- Job: takes the scuffs and stones that a rubber track throws at the painted flank of a robot's hull, near the nose. It must be cheap to replace.
- Datum: the hull's nose and the top of its side ledge. The flank is flat and 335 mm from the centreline; its upper edge is bevelled 28 × 28 mm.
- Four M6 threads in the flank: 70 and 485 mm behind the nose at 238 mm down; 165 and 375 mm behind it at 68 mm down.
- The deck on the ledge has a notch from 153 to 404 mm behind the nose, reaching in to 281 mm from the centreline. Stones must not get under the guard's top edge there.
- The belt runs 15 mm from the flank, past the guard's lower rear part. It covers the rear lower thread; its treads reach up to 210 mm below the ledge there.
- 40 a year, and spares.

The belt leaves 15 mm, and the guard has to fit in there. Sheet of 3 mm leaves 12 mm, so I keep it a flat steel sheet, without ribs or padding. DC01 folds well and is cheap.

The face is 475 mm long and covers all four screws, with its upper corners cut off at a slant. At the top I fold it twice by 45°, so that it follows the bevel and ends in a 22 mm lip on the ledge. The lip lies in the deck's notch with about 5 mm to spare at its inner end. At the top no open edge then faces the stones.

The holes are 6.6 mm. At 238 mm below the ledge, the rear lower screw would lie behind the belt: its 3.3 mm button head would leave under 9 mm for a key, and the track would have to come off first. So I put this hole 70 mm higher, at 168 mm below the ledge, and ask the designer of the hull's side to move its M6 thread up by the same 70 mm. That is 42 mm above the treads: a key reaches the screw over the belt, and the guard then lifts out upward past it. Apart from the four holes the face stays closed, since an opening near the rear end would bare the paint to stones just above the belt. Laser and press brake make the whole piece without a tool of its own.

The model, in build123d:

```python
"""Right side guard, placed as on the robot: x points forward with the nose at 1365, the ledge's top is at z = 588, and the right side lies at negative y from the centreline."""

from functools import cache
from math import radians, tan
from build123d import *

X, Y, Z = Vector(1, 0, 0), Vector(0, 1, 0), Vector(0, 0, 1)
CLEAR = {3: 3.4, 4: 4.5, 5: 5.5, 6: 6.6, 8: 9, 10: 11, 12: 13.5, 16: 17.5}  # clearance holes by thread
HULL_Y = 335
LEDGE_Z = 588
GUARD_T, GUARD_LIP, GUARD_LIP_X, SIDE_GUARD = 3, 22, (965, 1208), [(955, 560), (850, 440), (850, 325), (1325, 325), (1325, 445), (1230, 560)]
SIDE_GUARD_SCREWS = [(880, 420), (1295, 350), (990, 520), (1200, 520)]  # the first lies 42 above the belt's treads, in reach of a key


def at(x=0, y=0, z=0, way=Z, across=None):
    """A place whose z axis points along way."""
    way = Vector(way).normalized()
    return Plane((x, y, z), across or (Y if abs(way.X) > 0.99 else (X - way * way.X)), way).location


def drill(d, reach, *places):
    """Holes in the open part, reaching that far both ways from each place."""
    with Locations(*places):
        Cylinder(d / 2, 2 * reach, mode=Mode.SUBTRACT)


def folded(t, r, inward, *facets):
    """Folded sheet from the facets of one skin; the metal lies inward of the first.

    Each further facet is a flange, bent with inner radius r from the first facet that shares an edge with it.
    Other shared edges stay open as corner seams."""
    facets = [[Vector(p) for p in facet] for facet in facets]
    edges = [list(zip(f, f[1:] + f[:1])) for f in facets]
    normals = [Face(Wire.make_polygon(f)).normal_at() for f in facets]
    into = lambda i, k: normals[i].cross(edges[i][k][1] - edges[i][k][0]).normalized()
    metal = [normals[0] if normals[0].dot(Vector(inward)) > 0 else -normals[0]]
    setback, bends = [[0] * len(f) for f in facets], []
    for j in range(1, len(facets)):
        shared = [(i, k, m) for i in range(j) for k, (a, b) in enumerate(edges[i]) for m, (c, d) in enumerate(edges[j])
                  if min((a - c).length + (b - d).length, (a - d).length + (b - c).length) < 0.01]
        for n, (i, k, m) in enumerate(shared):
            half = tan(radians((-into(i, k)).get_angle(into(j, m))) / 2)
            outside = into(j, m).dot(metal[i]) > 0
            setback[i][k] = setback[j][m] = (t * half + 0.1) if n else (r + t * outside) * half
            if n == 0:
                metal.append(into(j, m).cross(metal[i].cross(-into(i, k))))
                bends.append((i, k, j, m, outside))
    flats = []
    for i, facet in enumerate(facets):
        flats.append([])
        for k, point in enumerate(facet):
            u, v, su, sv = into(i, k - 1), into(i, k), setback[i][k - 1], setback[i][k]
            c = u.dot(v)
            flats[i].append(point + (u * (su - sv * c) + v * (sv - su * c)) / (1 - c * c) if su or sv else point)
    solids = [Solid.extrude(Face(Wire.make_polygon(flat)), way * t) for flat, way in zip(flats, metal)]
    folds = {(i, k) for bend in bends for i, k in (bend[:2], bend[2:4])}
    for i, k, j, m, outside in bends:
        start, along = flats[i][k], (edges[i][k][1] - edges[i][k][0]).normalized()
        spans = []
        for f, e in ((i, k), (j, m)):
            a, b = flats[f][e], flats[f][(e + 1) % len(flats[f])]
            relief = [(b - a).normalized() * t * ((f, (e + step) % len(flats[f])) in folds) for step in (-1, 1)]
            spans.append(sorted((p - start).dot(along) for p in (a + relief[0], b - relief[1])))
        low, high = max(s[0] for s in spans), min(s[1] for s in spans)
        a, b = start + along * low, start + along * high
        section = Face(Wire.make_polygon([a, b, b + metal[i] * t, a + metal[i] * t]))
        hinge = Axis(a + metal[i] * (r + t if outside else -r), (-into(i, k)).cross(into(j, m)))
        solids.append(Solid.revolve(section, (-into(i, k)).get_angle(into(j, m)), hinge))
    add(solids[0].fuse(*solids[1:]).clean())


def at_y(y, points):
    return [(p[0], y, p[1]) for p in points]


@cache
def make_left_side_guard():
    """Wraps over the hull's chamfer into a notch of the deck."""
    lift = GUARD_T * tan(radians(22.5)) + 0.2
    face = [(x, z + lift if z == SIDE_GUARD[0][1] else z) for x, z in SIDE_GUARD]
    y, (rear, knee), front = HULL_Y + GUARD_T, face[0], face[-1][0]
    top = LEDGE_Z + GUARD_T
    ridge, lip = y + knee - top, [(x, top) for x in GUARD_LIP_X]
    with BuildPart() as guard:
        folded(GUARD_T, 5, -Y, at_y(y, face), at_y(y, [(rear, knee), (front, knee)]) + at_y(ridge, lip[::-1]), at_y(ridge, lip) + at_y(ridge - GUARD_LIP, lip[::-1]))
        drill(CLEAR[6], GUARD_T + 1, *[at(x, y, z, Y) for x, z in SIDE_GUARD_SCREWS])
    return guard.part


left = make_left_side_guard()

with BuildPart() as right:
    add(mirror(left, about=Plane.XZ, mode=Mode.PRIVATE))

result = right.part
```
